Halfway along each side of a gantry printer, a post holds up the beam that the bridge's rail lies on.

- Below: a floor member 80 mm wide. Above: a beam 80 mm wide, whose underside is 1,425 mm higher. Both run fore and aft, and the post is centred on them.
- A 10 mm thick corner brace meets the middle of its inner face, from the foot up to 150 mm.
- Load from the bridge: 4,000 N down, 355 N fore and aft, and 108 N across the machine.
- If the post took these side loads alone, as a cantilever, its top should move no more than 0.3 mm.
- Fore and aft it may take up to 200 mm.
- Needed: 24 a year.

Side sway settles this part, as 4,000 N is only 1.3 MPa on the section chosen. I take a stock hollow section of 140 x 80 x 8 mm in S235, sawn square to 1,425 mm.

The 80 mm side matches the members above and below, so the weld runs along flush faces. The 140 mm side lies fore and aft, where the load is larger:

- fore and aft, I = 7.4 x 10⁶ mm⁴, and 355 N moves the top 0.22 mm;
- across, I = 3.0 x 10⁶ mm⁴, and 108 N moves it 0.16 mm.

Turned the other way, the post would sway about 0.5 mm fore and aft, and miss the limit.

Both ends are closed by welding, so one 8 mm hole in the broad outer face lets the hot air out. Nothing else needs machining.

The part in CadQuery (millimetres):

```python
"""Middle post."""

import cadquery as cq

WALL = 8
VENT_D = 8
POST = (140, 80)
POST_L = 1425


def hollow_section(size, wall, length):
    """A rectangular tube along x."""
    bore = (
        cq.Workplane("XY")
        .box(length, size[0] - 2 * wall, size[1] - 2 * wall)
        .edges("|X")
        .fillet(wall)
    )
    return cq.Workplane("XY").box(length, *size).edges("|X").fillet(2 * wall).cut(bore)


size = POST
length = POST_L

vent = (
    cq.Workplane("XY", origin=(length / 4, 0, -size[1] / 2))
    .circle(VENT_D / 2)
    .extrude(WALL)
)  # weld vent

result = hollow_section(size, WALL, length).cut(vent)
```
